This pin joins the rod of a spring balancer to a robot's arm and carries up to 34 kN across its axis while the rod's eye swings. Measured from the eye's middle, the eye holds a roller bearing with a 30 mm bore, 25 mm wide. The near lug runs from 23 to 46.5 mm and has a 36 mm H7 bore, with two M6 threads on a 52 mm circle in its outer face. The far lug runs from 21 to 48 mm on the other side and has a 30 mm bore; a loose spacer fills the gap between it and the bearing.

The bearing's inner ring must not turn on the pin, and the pin must come out by hand for service. The springs pull on it with about 14 kN even at their longest, so before it is drawn the arm's crank is turned into line with the rod, and two jack screws in the balancer's lid take that load. 300 a year.

To stop the inner ring creeping without a press fit, I clamp it endways. The pin steps from 36 to 30 mm at the bearing's near face, and this shoulder pushes ring and spacer against the far lug. The 66 mm flange stands 0.5 mm off the near lug when everything touches, so its two M6 screws really do clamp.

If the lugs bear at their middles, 34 kN gives 34,000 / 4 × (69.25 − 12.5) = 482 N m at the centre. On 30 mm that is about 180 MPa, which calls for a heat-treatable steel: 42CrMo4, turned from bar. The shank is induction-hardened and ground 0.01 mm under its nominal sizes, so it slides through by hand and doesn't score. It ends 1 mm inside the far lug's outer face.

The model, in build123d:

```python
"""Rod pin. z = 0 is the flange's outer face, and the shank points to +z; the eye's middle lies at z = 55, with the far lug beyond it."""

import math
from collections import namedtuple
from build123d import *

STOCK = 3  # on cast faces that are machined
SPIGOT_PLAY = 0.01
LEAD_IN = 0.5
PITCH = {3: 0.5, 4: 0.7, 5: 0.8, 6: 1, 8: 1.25, 10: 1.5, 12: 1.75, 16: 2, 20: 2.5, 24: 3}
TAP_DRILL = {3: 2.5, 4: 3.3, 5: 4.2, 6: 5, 8: 6.8, 10: 8.5, 12: 10.2, 16: 14, 20: 17.5, 24: 21}
CLEAR = {3: 3.4, 4: 4.5, 5: 5.5, 6: 6.6, 8: 9, 10: 11, 12: 13.5, 16: 17.5, 20: 22}
KEY_L = 20
EYE_BEARING = 2206
ROD_PIN_D, ROD_PIN_SHOULDER, ROD_PIN_DRAW = 30, 36, 0.5  # its flange stands off the lug by the last, so that its screws clamp the bearing
CLEVIS_W = 96
CLEVIS_FACE = CLEVIS_W / 2 - 1.5
BEARINGS = {2206: (30, 62, 25), 6002: (15, 32, 9), 6006: (30, 55, 13), 6009: (45, 75, 16), 6804: (20, 32, 7), 6818: (90, 115, 13), 6908: (40, 62, 12)}


def ring(count, pcd, phase=0.5, about=(0, 0)):
    """Points on a bolt circle; phase is in pitches."""
    turns = [2 * math.pi * (k + phase) / count for k in range(count)]
    return [(about[0] + pcd / 2 * math.cos(t), about[1] + pcd / 2 * math.sin(t)) for t in turns]


def facing(way, x=0, y=0, z=0):
    """The plane through a point that looks along an axis. Its own x is the piece's x, or y if it looks along x."""
    normal = [0, 0, 0]
    normal["XYZ".index(way[1])] = 1 if way[0] == "+" else -1
    return Plane((x, y, z), (0, 1, 0) if way[1] == "X" else (1, 0, 0), normal)


def chain(arcs):
    """The face inside a row of corners (point,) and arcs (start, middle, end) that lines join."""
    edges = []
    for arc, following in zip(arcs, arcs[1:] + arcs[:1]):
        if len(arc) == 3:
            edges.append(Edge.make_three_point_arc(*arc))
        if (following[0] - arc[-1]).length > 1e-6:
            edges.append(Edge.make_line(arc[-1], following[0]))
    face = Face(Wire(edges))
    return face if face.normal_at().Z > 0 else -face


def outline(points):
    """A polygon of (x, y) or (x, y, corner radius)."""
    arcs = []
    for k, point in enumerate(points):
        p = Vector(*point[:2])
        if len(point) == 2 or not point[2]:
            arcs.append((p,))
            continue
        a, b = ((Vector(*points[i % len(points)][:2]) - p).normalized() for i in (k - 1, k + 1))
        half, r = math.acos(a.dot(b)) / 2, point[2]
        arcs.append((p + a * (r / math.tan(half)), p + (a + b).normalized() * (r / math.sin(half) - r), p + b * (r / math.tan(half))))
    return chain(arcs)


def oblong(x0, x1, y0, y1, r=0):
    return outline([(x0, y0, r), (x1, y0, r), (x1, y1, r), (x0, y1, r)])


def slab(face, plane, height, draft=0, edge=0):
    """An outline extruded from a plane, with draft and a rounded far edge."""
    with BuildPart() as part:
        extrude(face, abs(height), dir=(0, 0, math.copysign(1, height))) if not draft else extrude(face if height > 0 else -face, abs(height), taper=draft)
        if edge:
            fillet(part.faces().sort_by(Axis.Z)[-1 if height > 0 else 0].edges(), edge)
    return part.part.moved(plane.location)


def spun(points, plane=Plane.XY):
    """An outline of (radius, height, corner radius), revolved about the plane's normal."""
    with BuildPart() as part:
        revolve(Plane.XZ * outline(points), Axis.Z)
    return part.part.moved(plane.location)


def rod(d, z0, z1, at=(0, 0)):
    return Solid.make_cylinder(d / 2, z1 - z0, Plane((*at, z0)))


def block(x0, x1, y0, y1, z0, z1):
    return Solid.make_box(x1 - x0, y1 - y0, z1 - z0, Plane((x0, y0, z0)))


Seat = namedtuple("Seat", "name plane features")
Land = namedtuple("Land", "d inner at high", defaults=(0, (0, 0), STOCK + 1))  # a round face
Flat = namedtuple("Flat", "w h at high", defaults=((0, 0), STOCK + 1))  # an oblong face, with the cutter's corners
Bore = namedtuple("Bore", "d depth cored at top floor", defaults=(0, (0, 0), 0, 0))  # H7, with a lead-in; cored, floor: the cast hole in its wall and floor
Rim = namedtuple("Rim", "inner depth at", defaults=((0, 0),))  # the back of a flange, outside a square
Mouth = namedtuple("Mouth", "d at", defaults=((0, 0),))  # the lead-in of a bore that is cut from its other end
Drill = namedtuple("Drill", "d depth points top", defaults=(0,))
Ream = namedtuple("Ream", "d depth points top spare", defaults=(0, 2))  # spare: how much deeper it is drilled
Tap = namedtuple("Tap", "m depth points top fine", defaults=(0, 0))  # fine: its pitch, if not coarse
Sink = namedtuple("Sink", "d depth points top", defaults=(0,))  # a counterbore or spot face
Recess = namedtuple("Recess", "d width top at", defaults=((0, 0),))  # a circlip's groove in a bore
Rebate = namedtuple("Rebate", "w h r depth at")  # cut from a corner of the piece, toward -x and +y of its root
Slot = namedtuple("Slot", "width depth at top turn", defaults=(0, 0))  # for a dowel that only clocks; along the seat's x, unless it is turned
Keyseat = namedtuple("Keyseat", "width depth at")  # along the seat's x
FLAT_CORNER = 25
SLOT_FLOAT = 1.5


def drilled(d, depth, top):
    """A hole with a drill's point."""
    return spun([(0, top + 1), (d / 2, top + 1), (d / 2, top - depth), (0, top - depth - 0.3 * d)])


def pilot_depth(tap):
    return tap.depth + 2.5 * (tap.fine or PITCH[tap.m])


def tap_drill(tap):
    return tap.m - tap.fine if tap.fine else TAP_DRILL[tap.m]


def removed(feature):
    """The room that a feature takes, on its seat."""
    match feature:
        case Land(d, _, at, high):
            return [rod(d, 0, high, at)]
        case Flat(w, h, (x, y), high):
            return [slab(oblong(x - w / 2, x + w / 2, y - h / 2, y + h / 2, FLAT_CORNER), Plane.XY, high)]
        case Rebate(w, h, r, depth, (x, y)):
            return [slab(outline([(x - w - 1, y), (x, y, r), (x, y + h + 1), (x - w - 1, y + h + 1)]), Plane.XY.offset(-depth), depth + 1)]
        case Slot(width, depth, at, top, turn):
            r = width / 2
            return [Pos(*at) * Rot(0, 0, turn) * slab(oblong(-r - SLOT_FLOAT, r + SLOT_FLOAT, -r, r, r), Plane.XY.offset(top - depth), depth + 1)]
        case Rim(inner, depth):
            return [block(-inner, inner, -inner, inner, -depth - 4, -depth) - block(-inner / 2, inner / 2, -inner / 2, inner / 2, -depth - 5, 0)]
        case Keyseat(width, depth, (x, y)):
            return [slab(oblong(x - KEY_L / 2, x + KEY_L / 2, y - width / 2, y + width / 2, width / 2), Plane.XY.offset(-depth), depth + 1)]
        case Bore(d, depth, _, at, top):
            r = d / 2
            return [Pos(*at) * spun([(0, top + 0.5), (r + LEAD_IN + 0.5, top + 0.5), (r, top - LEAD_IN), (r, top - depth), (0, top - depth)])]
        case Recess(d, width, top, at):
            return [rod(d, top - width, top, at)]
        case Mouth(d, at):
            return [Pos(*at) * spun([(0, 0.5), (d / 2 + LEAD_IN + 0.5, 0.5), (d / 2 - 0.5, -LEAD_IN - 0.5), (0, -LEAD_IN - 0.5)])]
        case Drill(d, depth, _, top):
            tool = drilled(d, depth, top)
        case Sink(d, depth, _, top):
            tool = rod(d, top - depth, top + 8)
        case Ream(d, depth, _, top) | Tap(d, depth, _, top):
            core, deep = (tap_drill(feature), pilot_depth(feature)) if isinstance(feature, Tap) else (ream_drill(d), depth + feature.spare)
            tool = spun([(0, top + 1), (d / 2, top + 1), (d / 2, top - depth), (core / 2, top - depth), (core / 2, top - deep), (0, top - deep - 0.3 * core)])
    return [Pos(*point) * tool for point in feature.points]


def ream_drill(d):
    return d - (0.2 if d <= 13 else 0.5)


Round = namedtuple("Round", "outer bore grooves cone", defaults=((), (), ()))


def contour(steps, inside=False):
    """(radius, z) along steps (diameter, up to z) from z = 0, with a lead-in on each outer corner."""
    points, z0, way = [], 0, -1 if inside else 1
    for k, (d, z1) in enumerate(steps):
        r = d / 2
        free = [d > 0 and (not 0 <= i < len(steps) or (d - steps[i][0]) * way > 4 * LEAD_IN) for i in (k - 1, k + 1)]
        points += [(r - way * LEAD_IN, z0), (r, z0 + LEAD_IN)] if free[0] else [(r, z0)]
        points += [(r, z1 - LEAD_IN), (r - way * LEAD_IN, z1)] if free[1] else [(r, z1)]
        z0 = z1
    return points


def outer_contour(shape):
    points = contour(shape.outer)
    if shape.cone:
        (d, end_z), (least, length) = shape.outer[-1], shape.cone
        points[-2:] = [(d / 2, end_z - length), (least / 2, end_z)]
    return points


def turned(shape):
    inner = contour(shape.bore, True) if shape.bore else [(0, 0), (0, shape.outer[-1][1])]
    blank = spun(outer_contour(shape) + inner[::-1])
    grooves = [rod(d, z0, z1) if inside else rod(2 * d, z0, z1) - rod(d, z0, z1) for d, z0, z1, inside in shape.grooves]
    with BuildPart() as part:
        add(blank)
        if grooves:
            add(grooves, mode=Mode.SUBTRACT)
    return part.part


PIN_SCREWS = ring(2, 52)
EYE_BORE, EYE_BEARING_W = BEARINGS[EYE_BEARING][1:]
PIN_MIDDLE = 8 + ROD_PIN_DRAW + CLEVIS_FACE
ROD_PIN = Round([(66, 8), (ROD_PIN_SHOULDER - SPIGOT_PLAY, PIN_MIDDLE - EYE_BEARING_W / 2), (ROD_PIN_D - SPIGOT_PLAY, PIN_MIDDLE + CLEVIS_W / 2 - 1)])
ROD_PIN_HOLES = Seat("flange", facing("-Z"), [Drill(CLEAR[6], 9, PIN_SCREWS)])
blank = turned(ROD_PIN)
seats = [ROD_PIN_HOLES]

tools = [solid.moved(seat.plane.location) for seat in seats for feature in seat.features for solid in removed(feature)]
with BuildPart() as part:
    add(blank)
    if tools:
        add(tools, mode=Mode.SUBTRACT)

result = part.part
```
